- Two of these stand on the rail of an armature tester, one turned round to face the other. Each holds an upright whose V carries a shaft journal.
- Datum: heights from the base plate; depths from the foot's inner face, in mm.
- Rail: 45° flanks, 50 apart at height 50 and 20 apart at its top, height 65. A T-slot along its middle holds an M8 nut. The foot is reset along the rail for each armature type.
- Upright: a bar 19.94 wide and 12 thick, whose inner face stands 5 proud of the datum face. Its lower end can be set from 68 to 96 high. An M6 screw through its slot, from the inner side at height 107, clamps it.
- Load: up to 20 N down on the V, 6.5 proud of the datum face. Neighbouring copper bars are compared to 1 µm.
- Copper dust, light oil.
- 120 a year.

Both settings, along the rail and in height, must lock without leaving play in the measuring path. The foot is one C45 block, milled.

Underneath, two 45° flanks sit on the rail. The roof clears the rail's top by 2 mm and the lower edges clear its ledges by 1 mm, so only the flanks touch and they centre the foot.

A groove 20 mm wide and 7 mm deep guides the upright with 0.06 mm of play. It runs the full height, because the upright's end drops to 68 mm, well below the block's 85 mm top. The tower rises to 124 mm, which leaves 28 mm of guide with the upright at its highest. Behind the groove, 10 mm of steel takes the M6 thread.

One M8 screw with a 19 mm washer clamps the foot. The length follows from that: 17 mm of tower, 0.5 mm of gap, the washer and 1.5 mm of edge make 38 mm.

CAD program (build123d, mm):

```python
"""Support foot."""

from build123d import *

UP = (0, 0, 1)
RIGHT = (1, 0, 0)
BACK = (0, 1, 0)
HANGING = (Align.CENTER, Align.CENTER, Align.MAX)
CLEARANCE = {3: 3.4, 4: 4.5, 5: 5.5, 6: 6.6, 8: 9}
EDGE = 1
RAIL_W = 50
RAIL_H = 65
RAIL_FLANK = 15  # two flanks at 45 degrees centre the foot
RAIL_LEDGE = RAIL_H - RAIL_FLANK
SLIDER_ROOF = RAIL_H + 2  # the foot clears the rail's top
SLIDER_ROOF_W = RAIL_W - 2 * (SLIDER_ROOF - RAIL_LEDGE)
SLIDER_LAND = 1
FOOT_L, FOOT_W, FOOT_TOP = 38, RAIL_W, 85
FOOT_SCREW_X = 27
TOWER_L, TOWER_W, TOWER_TOP = 17, 34, 124
UPRIGHT_W = 20
UPRIGHT_BACK = 7  # depth of the foot's groove
UPRIGHT_SCREW_H = 107


def at(point, axis=UP, x_dir=None):
    """The place whose z axis points along axis."""
    return Location(Plane(point, x_dir=x_dir or (BACK if abs(axis[0]) == 1 else RIGHT if axis[0] == 0 else UP), z_dir=axis))


def across(width):
    return -width / 2, width / 2


def block(x, y, z, mode=Mode.ADD):
    """A box between two values on each axis."""
    with Locations((min(x), min(y), min(z))):
        Box(abs(x[1] - x[0]), abs(y[1] - y[0]), abs(z[1] - z[0]), align=Align.MIN, mode=mode)


def bore(points, face, d, depth):
    """Flat-bottomed or through holes in the face that looks along face."""
    with Locations(*[at(p, face) for p in points]):
        Cylinder(d / 2, depth, align=HANGING, mode=Mode.SUBTRACT)


def slider_section(width, top):
    """Cross section of what rides on the rail's two flanks."""
    flank = width / 2 - SLIDER_LAND
    bottom = RAIL_LEDGE + RAIL_W / 2 - flank
    roof = SLIDER_ROOF_W / 2
    with BuildSketch(Plane.YZ) as section:
        Polygon((0, SLIDER_ROOF), (roof, SLIDER_ROOF), (flank, bottom), (width / 2, bottom), (width / 2, top), (0, top), align=None)
        mirror(about=Plane.YZ)
    return section.sketch


with BuildPart() as foot:
    extrude(slider_section(FOOT_W, FOOT_TOP), amount=FOOT_L, dir=RIGHT)
    block((0, TOWER_L), across(TOWER_W), (FOOT_TOP, TOWER_TOP))
    chamfer(foot.edges().filter_by(Axis.Z).group_by(Axis.Z)[-1], EDGE)
    block((0, UPRIGHT_BACK), across(UPRIGHT_W), (0, TOWER_TOP), Mode.SUBTRACT)
    bore([(FOOT_SCREW_X, 0, FOOT_TOP)], UP, CLEARANCE[8], FOOT_TOP)
    bore([(TOWER_L, 0, UPRIGHT_SCREW_H)], RIGHT, 6, TOWER_L)

result = foot.part
```
